A vacuum interrupter with a ceramic body gets cast into an epoxy shell. Resin shrinks as it cures and cools, and would crack itself or the ceramic. We need a layer between the two that takes this up.

Lengths count from the interrupter's front face. The body is Ø88 from 3 to 177. At each end a metal cap steps down to a Ø68 hub, and the rear hub ends at 180. Stem and guide leave through the hubs, whose faces must stay free.

The shell is Ø112 outside and needs at least 9 mm of resin. The layer lies in the field of a 12 kV pole, so there must be no air under it. It also has to survive the hot resin mould. Quantity: 600 a year.

The layer has to be soft, insulating and heat-resistant, and to lie on the ceramic without air. Silicone rubber does this if it is injected round the finished interrupter. A sleeve pulled on afterwards could trap air at the steps.

It is 2.5 mm thick on the body, which makes it 93 mm across and leaves 9.5 mm of resin in the shell.

At both ends it wraps over the caps' rims and fills the 3 mm step down to the hub. The resin therefore doesn't grip the ceramic's ends either. It stops flush with the hub faces, at 0 and 180, and leaves them free.

The outer edges are rounded to 3 mm, so that the resin over them has no sharp inside corner to crack from.

CAD program (build123d, mm):

```python
"""Interrupter cushion."""

from functools import cache
from build123d import *

CUT = Mode.SUBTRACT
TANK_Y0 = 450
FLANGE = 12
PLATE_BACK = TANK_Y0 - FLANGE
BOTTLE_Y = 670
BOTTLE_D = 88
BOTTLE_CAP = 4
CERAMIC_L = 85
SHIELD_RING_T = 2
CAP_BORE = 36
TOUCH_Y = BOTTLE_Y + BOTTLE_CAP + CERAMIC_L + SHIELD_RING_T / 2
BOTTLE_END = 2 * TOUCH_Y - BOTTLE_Y
FIXED_END = 880
CAP_HUB = 68
CAP_RIM = 1
CUSHION_T = 2.5


def prism(sketch, z0, z1, plane=Plane.XY, mode=Mode.ADD):
    """A sketch extruded from z0 to z1 along the plane's normal."""
    extrude(plane.offset(z0) * sketch, amount=z1 - z0, dir=plane.z_dir, mode=mode)


def circles(d, points=((0, 0),)):
    with BuildSketch() as sketch:
        with Locations(*points):
            Circle(d / 2)
    return sketch.sketch


def outline(*corners):
    """A polygon of (u, v), or (u, v, radius) where the corner is round."""
    with BuildSketch() as sketch:
        with BuildLine():
            Polyline(*[c[:2] for c in corners], close=True)
        make_face()
        for u, v, radius in (c for c in corners if any(c[2:])):
            fillet(sketch.vertices().sort_by_distance((u, v, 0))[0], radius)
    return sketch.sketch


def rod(d, z0, z1, points=((0, 0),), plane=Plane.XY):
    prism(circles(d, points), z0, z1, plane)


def turned(*corners, mode=Mode.ADD):
    """A profile of (diameter, z) or (diameter, z, corner radius), revolved about z."""
    revolve(Plane.XZ * outline(*[(c[0] / 2, *c[1:]) for c in corners]), Axis.Z, mode=mode)


def interrupter_body():
    """The sealed interrupter from outside, where it lies in its shell."""
    front, rear, step = BOTTLE_Y - PLATE_BACK, BOTTLE_END - PLATE_BACK, BOTTLE_CAP - CAP_RIM
    with BuildPart() as body:
        rod(BOTTLE_D, front + step, rear - step)
        rod(CAP_HUB, front, rear)
        rod(CAP_BORE, rear, FIXED_END - PLATE_BACK)
    return body.part


def cushion_body():
    front, rear, across = BOTTLE_Y - PLATE_BACK, BOTTLE_END - PLATE_BACK, BOTTLE_D + 2 * CUSHION_T
    with BuildPart() as body:
        turned((0, front), (across, front, 3), (across, rear, 3), (0, rear))
    return body.part


@cache
def make_interrupter_cushion():
    """Moulded on the ceramic and over the caps' rims: it takes up the resin's shrinkage.
    z = 0 is the front end of the epoxy shell; the interrupter's front face lies at z = 232."""
    with BuildPart() as cushion:
        add(cushion_body())
        add(interrupter_body(), mode=CUT)
    return cushion.part


result = make_interrupter_cushion()
```
